Inside the base of a resin dispensing machine, a wall must keep splashes from the pump bay out of the electrical cabinet. It stands on a steel floor and reaches to a cross tube 637 mm above. The posts and rails at its front and back lean inwards, leaving 842 mm at the floor and 663 mm at the top, symmetrical about the centreline. Measured from that centreline, forwards, and up from the floor, two rubber cable entries fill openings: 225 to 318 mm by 358 to 423 mm, and 175 to 280 mm by 13 to 73 mm. An air fitting and a cable gland, both M16 with their own nuts, sit 30 and 260 mm behind the centreline, 553 and 523 mm up. Apart from the tug of cables it carries nothing. Yearly need: 150.

This wall only separates, so it can be thin: one flat piece of 2 mm mild steel, which welds to the floor and the front post without folded edges. It is laser-cut in one pass, openings included, and needs no second operation.

The outline is a trapezium that follows the lean of the posts, so no filler strips are needed. A wall as large as its opening could jam, though: the frame is welded before the wall goes in, and can easily come out 2 mm tight. So the top and rear edges each stand 3 mm back from the frame; once the base is painted, a bead of sealant closes the gap against splashes. The two cable openings have 6 mm corner radii, which the rubber entries can follow without being cut.

Threads in 2 mm sheet would be worthless for M16. Both fittings bring nuts, so their holes are plain, 16.2 mm across.

CAD program (build123d, mm):

```python
"""Partition. y runs backwards, with the centreline at y = 400; z runs up, with the top of the steel floor at z = 177."""

import math
from functools import cache
from build123d import *

UP = (0, 0, 1)
LEFT = (-1, 0, 0)
DECK_Z = 900
DECK_T = 6
LEAN = 8
DEPTH = 800
TUBE = 80
SIN, COS = math.sin(math.radians(LEAN)), math.cos(math.radians(LEAN))
FLOOR_Z = 177
TOP_CROSS_Z = DECK_Z - DECK_T - TUBE / 2
PARTITION_T = 2
PARTITION_GAP = 3  # at the top and rear edges, as the frame is welded first; sealed after painting
HIGH_WINDOW, LOW_WINDOW = (82, 175, 535, 600), (120, 225, 190, 250)  # cable ways in the partition: y, then z
GLANDS = [(660, 700), (150, 780)]  # y, z; only the first is in this wall
INLETS = {"mains": (245, 255), "air": (430, 730), "water": (600, 260)}  # y, z; only the air fitting's hole is in this wall


def side_y(z, depth=0):
    """The front side's y at height z, so far inside its face."""
    return (depth - (DECK_Z - z) * SIN) / COS


def aim(point, way=UP):
    """A place at point with its z along way."""
    return Location(Plane(origin=point, z_dir=way))


def boss(d, length, points=((0, 0, 0),), way=UP, mode=Mode.ADD):
    with Locations(*[aim(p, way) for p in points]):
        Cylinder(d / 2, length, align=(Align.CENTER, Align.CENTER, Align.MIN), mode=mode)


def drilled(d, depth, points=((0, 0, 0),), face=UP):
    """Holes into the face that looks that way."""
    boss(d, depth, points, -Vector(face), Mode.SUBTRACT)


def prism(corners, depth, plane=Plane.XY, mode=Mode.ADD, radius=0):
    """An outline on the plane, extruded along its normal."""
    face = Face(Wire.make_polygon(corners))
    extrude(plane * (face.fillet_2d(radius, face.vertices()) if radius else face), depth, dir=plane.z_dir, mode=mode)


def rounded(xs, ys, radius, depth, plane=Plane.XY, mode=Mode.ADD):
    prism([(xs[0], ys[0]), (xs[1], ys[0]), (xs[1], ys[1]), (xs[0], ys[1])], depth, plane, mode, radius)


def side_outline(z0, z1, depth=0):
    return [(side_y(z0, depth), z0), (DEPTH - side_y(z0, depth), z0), (DEPTH - side_y(z1, depth), z1), (side_y(z1, depth), z1)]


@cache
def make_partition():
    with BuildPart() as sheet:
        outline = side_outline(FLOOR_Z, TOP_CROSS_Z - TUBE / 2 - PARTITION_GAP, TUBE)
        prism([(y - PARTITION_GAP * (y > DEPTH / 2), z) for y, z in outline], PARTITION_T, Plane.YZ)
        for window in (HIGH_WINDOW, LOW_WINDOW):
            rounded(window[:2], window[2:], 6, PARTITION_T, Plane.YZ, Mode.SUBTRACT)
        drilled(16.2, PARTITION_T, [(0, *p) for p in (INLETS["air"], GLANDS[0])], LEFT)
    return sheet.part


result = make_partition()
```
